- Clamps a hinge pin into an open saddle at the top of a positioning strut. It is the piece removed when a strut is changed.
- Datum: the pin's axis, at the middle of its length.
- The pin's waist is 6.49 mm in diameter, between shoulders 20.02 mm apart with 0.2 mm fillets.
- The saddle's flat lies 0.5 mm below the axis. It has four M3 threads, 7 mm deep, at ±5 mm along the pin and ±6 mm across it.
- A fork swings round the joint; its floor passes 16 mm from the axis.
- The strut pulls with up to 1,800 N. The pin may not turn or shift.
- 180 a year, indoors.

The cap has to press on the pin and on nothing else. I start from a whole ring, 20 mm outside, bored and reamed to 6.5 mm, and mill away its lower half to 0.5 mm above the axis. Reaming it whole gives a true half bore. The 1 mm gap left to the saddle means the screws always squeeze the pin.

The 10 mm radius keeps well clear of the fork's floor. The length is 19.8 mm, so it drops between the shoulders with 0.1 mm at each end, and a 0.2 mm bevel clears their fillets.

Four M3 screws share the pull at 450 N each. They have to squeeze harder than that, or the pin lifts: tightened to 1.1 N m, each gives about 1,500 N, some 300 MPa in the thread, and the full pull still leaves 4,200 N on the pin. Their heads sit in 6 mm pockets, 3.5 mm above the axis, on 3 mm of metal.

That thin seat is why the cap is quenched and tempered 42CrMo4. Nickel plating protects it.

The model, in OpenSCAD:

```openscad
// Head cap. The origin is the datum; z runs along the pin and x points up, away from the saddle.

$fn = 96;

EAR_R = 10;
PIN_SEAT = 6.5;
PIN_FILLET = 0.2;
HEAD_CHAMFER = 0.8;
HEAD_SCREWS = [10, 12];  // spacing along z and y
HEAD_SINK = 6;
HEAD_JAW = 3.5;
HEAD_GAP = 1;  // the cap never meets the saddle, so that its screws squeeze the pin
HEAD_CAP_L = 19.8;
CLEAR = 3.4;  // M3
eps = 0.01;

// A plain ring with broken edges.
module sleeve(outside, bore, z0, z1, edge = 0.3, mouth = 0.3) {
    ro = outside / 2;
    ri = bore / 2;
    rotate_extrude()
        polygon([
            [ri, z0 + mouth], [ri + mouth, z0],
            [ro - edge, z0], [ro, z0 + edge],
            [ro, z1 - edge], [ro - edge, z1],
            [ri + mouth, z1], [ri, z1 - mouth]
        ]);
}

// Clearance hole and head recess, with the head's seat at the origin.
module head_screw() {
    cylinder(d = HEAD_SINK, h = EAR_R);
    translate([0, 0, -HEAD_JAW])
        cylinder(d = CLEAR, h = HEAD_JAW + eps);
}

module cap() {
    difference() {
        sleeve(2 * EAR_R, PIN_SEAT, -HEAD_CAP_L / 2, HEAD_CAP_L / 2, HEAD_CHAMFER, PIN_FILLET);

        // the saddle's side and the gap
        translate([HEAD_GAP / 2 - 2 * EAR_R, -2 * EAR_R, -HEAD_CAP_L])
            cube([2 * EAR_R, 4 * EAR_R, 2 * HEAD_CAP_L]);

        for (z = [-1, 1], y = [-1, 1])
            translate([HEAD_JAW, y * HEAD_SCREWS[1] / 2, z * HEAD_SCREWS[0] / 2])
                rotate([0, 90, 0])
                    head_screw();
    }
}

cap();
```
